A display's glass sits 0.7 mm behind the printed front of a desk robot. Fill that gap so that nothing hard bears on the glass, and no light or dust gets round its edge.

Take the window's centre as the datum. The window is 23.5 × 12 mm with R2 corners. The glass's flat front is 26.7 mm wide and runs from 8.15 mm below the centre to 7.55 mm above; under it lies a delicate recessed ledge that must stay untouched. The pocket round the glass is 27.9 mm wide, from 8.95 mm below to 8.35 mm above.

The piece is fitted to the glass by hand before the display goes into the cover. A finger may press on the front with 50 N. Indoor use; 400 needed a year.

A soft frame that stays put during assembly points to black foam tape with adhesive on the glass's side, cut from sheet. No moulded part is worth a tool at 400 a year.

The foam is 1 mm thick. In the 0.7 mm gap it is squeezed by 30%, which closes the gap and still leaves travel when a finger presses.

The opening is 24 × 12.5 mm, 0.25 mm back from the window's edge all round, so a slightly crooked frame doesn't show. The outside is 27.5 × 16 mm, which gives limbs 1.75 mm wide and 0.2 mm a side in the pocket.

The lower edge lies 8 mm below the centre and so stays 0.15 mm off the ledge. That is tight, so the frame is lined up from the bottom. It overhangs the glass by about 0.4 mm at the sides and top, where the pocket has room.

The part in CadQuery (millimetres):

```python
"""Display gasket."""

import cadquery as cq

WINDOW_W = 23.5
WINDOW_H = 12
WINDOW_R = 2
GASKET_W = 27.5
GASKET_H = 16
GASKET_R = 1
GASKET_T = 1
GASKET_SETBACK = 0.25

window = (
    cq.Workplane("XY")
    .rect(WINDOW_W + 2 * GASKET_SETBACK, WINDOW_H + 2 * GASKET_SETBACK)
    .extrude(GASKET_T)
    .edges("|Z")
    .fillet(WINDOW_R + GASKET_SETBACK)
)

gasket = (
    cq.Workplane("XY")
    .rect(GASKET_W, GASKET_H)
    .extrude(GASKET_T)
    .edges("|Z")
    .fillet(GASKET_R)
    .cut(window)
)

result = gasket
```
